- Outer cover for the front left corner of a benchtop instrument, between two doors.
- Frame: x rearward, y left, z up from the bench, in mm. The instrument's outline is x = -215, y = 290, with a 30 mm corner.
- Stands on a steel floor at z = 24.5, with 4 mm holes at (-165, 273) and (-48, 273), reached from below. The same screws hold a rail under the floor, which rises round the panel's foot to z = 33; its inside lies 5.6 within the outline.
- The top edge hides behind a band that ends at z = 324 and whose inside lies 3.5 within the outline there and 3.6 at z = 330.
- The front door turns about x = -203.5, y = 250; opened to 100°, it comes to rest by the panel's edge at y = 258. A cord takes the load.
- The side door's free edge is at x = -32, z 34 to 323.
- Frame members inside reach out to y = 265, and a shelf at z = 262 to y = 281.5.
- Wiped with disinfectant; knocked by hands and bottles.
- 500 needed each year.

The panel turns a corner and needs screw bosses at its foot, so it is moulded in PC-ABS with a 3 mm wall, then painted silver.

It runs from the floor to z = 330, so 6 mm hide behind the band. The skin lies 4.4 mm within the outline at z = 274 and leans 0.6°, which leaves 0.2 to 0.4 mm to the band's inside.

At the foot a 3 mm flange turns inward to y = 266, just short of the frame. Two bosses on it, over the floor's holes, take thread-forming screws from below, so no fastener shows.

The upright edges lean by the same 0.6° to leave the mould. That costs appearance: the gap to the side door is 1 mm at the foot and grows to about 4 mm at the top. At z = 34 the other edge stands at y = 258, where the open front door meets it.

The part in OpenSCAD (millimetres):

```openscad
// Left front panel.

$fn = 96;

WIDTH = 580;
DEPTH = 430;
FRONT = -DEPTH / 2;
LEFT = WIDTH / 2;
WALL = 3;
DRAFT = tan(0.6);  // lean of the skin and of the upright edges
STEEP = tan(1.5);  // draft of low walls, ribs and bosses
FRONT_RADIUS = 30;
PILLAR_Z = 274;
PANEL_SETBACK = 4.4;
PANEL_TOP = 330;
RAIL_FLANGE = 26;
BOSS_D = 7.5;  // for 3.5 mm thread-forming screws
PILOT_D = 2.7;
DOOR_Z = 34;
BOTTLE_PIVOT = [-203.5, 250];
SYRINGE_PIVOT = [81, 278.5];
SYRINGE_DOOR_WIDE = 113;
DOOR_STOP = 7.95;
SHEET = 1.5;
BASE_Z = 23;
FLOOR_Z = BASE_Z + SHEET;
FAR = 400;  // beyond every cover
LEFT_FRONT_SCREWS = [[-165, 273], [-48, 273]];
eps = 0.01;

// Inset of the skin, which narrows downward; at z = 274 the inset is just by.
function lower(z, by = 0) = by + (PILLAR_Z - z) * DRAFT;

// Inset of the upright edges, which lean inward from the foot of the doors.
function edge(z) = (z - DOOR_Z) * DRAFT;

// The left front quarter of the plan, between two stations [height, inset];
// the arcs keep their centres.
module quarter(start, end) {
    hull()
        for (x = [FRONT + FRONT_RADIUS, 0], y = [0, LEFT - FRONT_RADIUS])
            translate([x, y, start[0]])
                cylinder(h = end[0] - start[0],
                         r1 = FRONT_RADIUS - start[1],
                         r2 = FRONT_RADIUS - end[1]);
}

module lower_body(by, bottom, top) {
    quarter([bottom, lower(bottom, by)], [top, lower(top, by)]);
}

// The space between the two doors, with drafted sides.
module zone(bottom, top) {
    x = [-FAR, SYRINGE_PIVOT[0] - SYRINGE_DOOR_WIDE - 1];
    y = [BOTTLE_PIVOT[1] + DOOR_STOP, FAR];
    size = [x[1] - x[0], y[1] - y[0]];
    low = size - 2 * edge(bottom) * [1, 1];
    high = size - 2 * edge(top) * [1, 1];
    translate([(x[0] + x[1]) / 2, (y[0] + y[1]) / 2, bottom])
        linear_extrude(height = top - bottom,
                       scale = [high[0] / low[0], high[1] / low[1]])
            square(low, center = true);
}

module skin() {
    difference() {
        lower_body(PANEL_SETBACK, FLOOR_Z, PANEL_TOP);
        lower_body(PANEL_SETBACK + WALL, FLOOR_Z + WALL, PANEL_TOP + 1);
        quarter([FLOOR_Z - eps, RAIL_FLANGE - 2],
                [FLOOR_Z + WALL + eps, RAIL_FLANGE - 2]);
    }
}

module boss(length) {
    cylinder(h = length, d1 = BOSS_D + 2 * STEEP * length, d2 = BOSS_D);
}

difference() {
    union() {
        intersection() {
            skin();
            zone(FLOOR_Z - 1, PANEL_TOP + 1);
        }
        for (p = LEFT_FRONT_SCREWS)
            translate([p[0], p[1], FLOOR_Z + WALL - eps])
                boss(13 - WALL + eps);
    }
    for (p = LEFT_FRONT_SCREWS)
        translate([p[0], p[1], FLOOR_Z - eps])
            cylinder(h = 13 + 2 * eps, d1 = PILOT_D + 0.1, d2 = PILOT_D - 0.15);
}
```
